Close the plain end of a cylindrical electronics housing that works dry at 7,000 m.

- Outside pressure: 72 MPa in service, 90 MPa at proof test.
- Barrel: titanium grade 5, 260 mm outside, with a ground seat 170.8 mm across and 32 mm deep. A lead-in opens the seat to 174 mm over its first 4.4 mm.
- Four M10 threads in the barrel's end face, on a circle of 230 mm.
- Nothing may stand out past the barrel's 260 mm.
- The seal must have a second line of defence, and must survive being opened at sea.
- No leads pass this end.
- Six a year; sea water for years, beside other titanium.

The cap is titanium grade 5, like the barrel, so the pair doesn't corrode each other. It is turned from a forged and annealed billet.

Counting its spigot, it is 75 mm thick. As a freely supported plate on a radius of 87 mm it bears about 1.24 × 72 × (87 / 75)² ≈ 120 MPa, far below the alloy's 828 MPa yield. The sea presses its flange on the barrel's end; the four M10 screws only hold it at the surface.

The spigot is 170.7 mm across, 0.1 mm under the seat, and 30 mm long, so the flange seats before the spigot bottoms. Two grooves take O-rings of 163 × 5 mm, squeezed by about a fifth, each with room for a back-up ring on its dry side. The first groove starts 5 mm in, past the lead-in.

A port through the cap's middle takes a bought titanium relief valve. Without it, water that leaks in at depth can stay trapped under pressure, and each MPa of it pushes the cap off with 23 kN as the screws are undone. The valve is to be rated for 7,000 m, bear the 90 MPa of the proof test and open outward at about 0.5 bar. It must seal with two O-rings, one behind the other, round its stem and round its poppet alike, since it is a new way in for the sea.

The port starts with an 18 mm bore for the stem's O-rings, 16 mm deep, whose lead-in is 20 mm across. Below it lie 20 mm of thread M16 × 1.5, so the valve ends inside the cap; it is ordered with a stem to suit. Half a bar still pushes the cap with over 1 kN, so the valve is unscrewed before the cap's screws: its O-rings leave the bore while 4 mm of thread still hold it. The hole doubles the stress there to about 240 MPa, still far below yield.

The flange is flush with the barrel, and its four screw holes are plain, so they give nothing to draw the cap off by. Two more holes, on the 230 mm circle midway between screw holes, are therefore tapped M10. Once the four screws are out, two greased M10 × 80 screws, threaded to the head, go in there and press on the barrel's end face. They push the cap 35 mm, which frees its whole 30 mm spigot. Only the outer 20 mm of these holes are tapped, and the rest is 11 mm wide, since a deep thread in titanium breaks taps.

The model, in build123d:

```python
"""Blind cap."""

from build123d import *

def circle_of(radius, count, first=0):
    return [tuple(Vector(radius, 0).rotate(Axis.Z, first + k * 360 / count))[:2] for k in range(count)]


CLEARANCE = {3: 3.4, 6: 6.6, 8: 9, 10: 11, 12: 13.5, 16: 17.5, 20: 22}  # ISO 273 medium
CAP_SCREWS = circle_of(115, 4, 45)
JACK_SCREWS, JACK_THREAD = circle_of(115, 2), 20  # two M10 screws push the cap off; only the outer 20 mm of their holes are tapped
CAP_T = 45
# The last six points and the first are the relief valve's port: lead-in, bore for two O-rings, thread M16 x 1.5 and its core
END_CAP = [(7.25, -30), (84, -30), (85.35, -27.5), (85.35, -25.3), (81.5, -25.3), (81.5, -17), (85.35, -17), (85.35, -13.3), (81.5, -13.3), (81.5, -5), (85.35, -5), (85.35, 0),
           (130, 0), (130, 42), (127, 45), (10, 45), (9, 42.3), (9, 29), (8, 29), (8, 9), (7.25, 9)]


def outline(plane, points):
    """A sketch through the points; a third figure rounds that corner."""
    with BuildSketch(plane) as sketch:
        Polygon(*[p[:2] for p in points], align=None)
        for u, v, radius in [p for p in points if len(p) > 2 and p[2]]:
            fillet(sketch.vertices().sort_by_distance((u, v, 0))[0], radius)
    return sketch.sketch


def turned(profile):
    """Revolves a (radius, z) profile about z."""
    revolve(outline(Plane.XZ, profile), Axis.Z)


def holes(places, d, depth):
    """Plain holes, each down the z axis of its place."""
    with Locations(*places):
        Cylinder(d / 2, depth, align=(Align.CENTER, Align.CENTER, Align.MAX), mode=Mode.SUBTRACT)


def spots(place, points):
    return [place * Pos(*p) for p in points]


with BuildPart() as cap:
    turned(END_CAP)
    holes(spots(Pos(0, 0, CAP_T), CAP_SCREWS), CLEARANCE[10], CAP_T)
    holes(spots(Pos(0, 0, CAP_T), JACK_SCREWS), 10, JACK_THREAD)  # tapped M10
    holes(spots(Pos(0, 0, CAP_T - JACK_THREAD), JACK_SCREWS), CLEARANCE[10], CAP_T - JACK_THREAD)

result = cap.part
```
